- Protects a robot's leads where they pass through the hollow steel stub of its shoulder.
- Datum: the stub's mounting face; z outward along its bore.
- The stub's bore is 34 mm, from z = −3 to z = 23. At the outer end it widens to 35.6 mm for the last 1 mm.
- A metal retainer, 2 mm thick with a 34 mm hole, is then screwed onto the stub's outer end.
- Nine greased leads and two air tubes enter at a slant and leave at a slant. They turn with the stub, but they are pulled through when the harness is fitted. Plugs of 14 × 10 mm go through one after another, so the bore should stay as wide as it can.
- It must not creep out, and it needs no tools of its own to fit.
- Number a year: 600.

The danger is the edges: leads that bend round a steel rim get cut. So the sleeve is longer than the metal. It stands 0.5 mm out of the stub at one end and 0.5 mm out of the retainer at the other, and its inner edges are broken by 0.4 mm.

To keep the hole wide, the wall is only about 1 mm, which leaves 32 mm clear. Acetal is slippery, stands grease, and can be turned that thin from rod.

A collar, 35.2 mm across and 1 mm thick, drops into the widened end of the stub. The retainer closes over it, so the sleeve is caught without glue or screws. Beyond the collar the outside shrinks to 33.5 mm, to pass the retainer's hole freely.

The model, in build123d:

```python
"""Shoulder sleeve."""

from collections import namedtuple
from build123d import *

Stub = namedtuple("Stub", "seat opening flange thick pcd count screw dowel bearing shim bore retainer_pcd zero")
STUB_2 = Stub(41, opening=53, flange=70, thick=5, pcd=62, count=6, screw=4, dowel=(5, 12), bearing=(50, 72, 12), shim=62, bore=34, retainer_pcd=42, zero=90)
STUB_PILOT = 3
SHIM = 1
RETAINER = 2
SLEEVE_WALL, COLLAR, COLLAR_DEPTH = 1, 0.8, 1  # the sleeve that lines a stub; its collar is clamped under the retainer


def revolved(*profile):
    """A solid of revolution about z through points (diameter, z)."""
    with BuildPart() as part:
        with BuildSketch(Plane.XZ):
            Polygon(*[(d / 2, z) for d, z in profile], align=None)
        revolve(axis=Axis.Z)
    return part.part


def bearing_seat(stub):
    """Where the idle bearing begins: past the stub's flange and its screw heads."""
    return stub.seat + stub.thick + stub.screw + 1


def stub_length(stub):
    return bearing_seat(stub) - stub.seat + stub.bearing[2] + SHIM


def sleeve_profile(stub):
    """In the stub's coordinates; it stands a little out of both ends."""
    inside, outside, nose, collar = stub.bore - 2 * SLEEVE_WALL, stub.bore - 0.1, stub.bore - 0.5, stub.bore + 2 * COLLAR - 0.4
    start, seated, under, end = -STUB_PILOT - 0.5, stub_length(stub) - COLLAR_DEPTH, stub_length(stub), stub_length(stub) + RETAINER + 0.5
    return [(inside + 0.8, start), (outside, start), (outside, seated), (collar, seated), (collar, under), (nose, under), (nose, end),
            (inside + 0.8, end), (inside, end - 0.4), (inside, start + 0.4)]


result = revolved(*sleeve_profile(STUB_2))
```
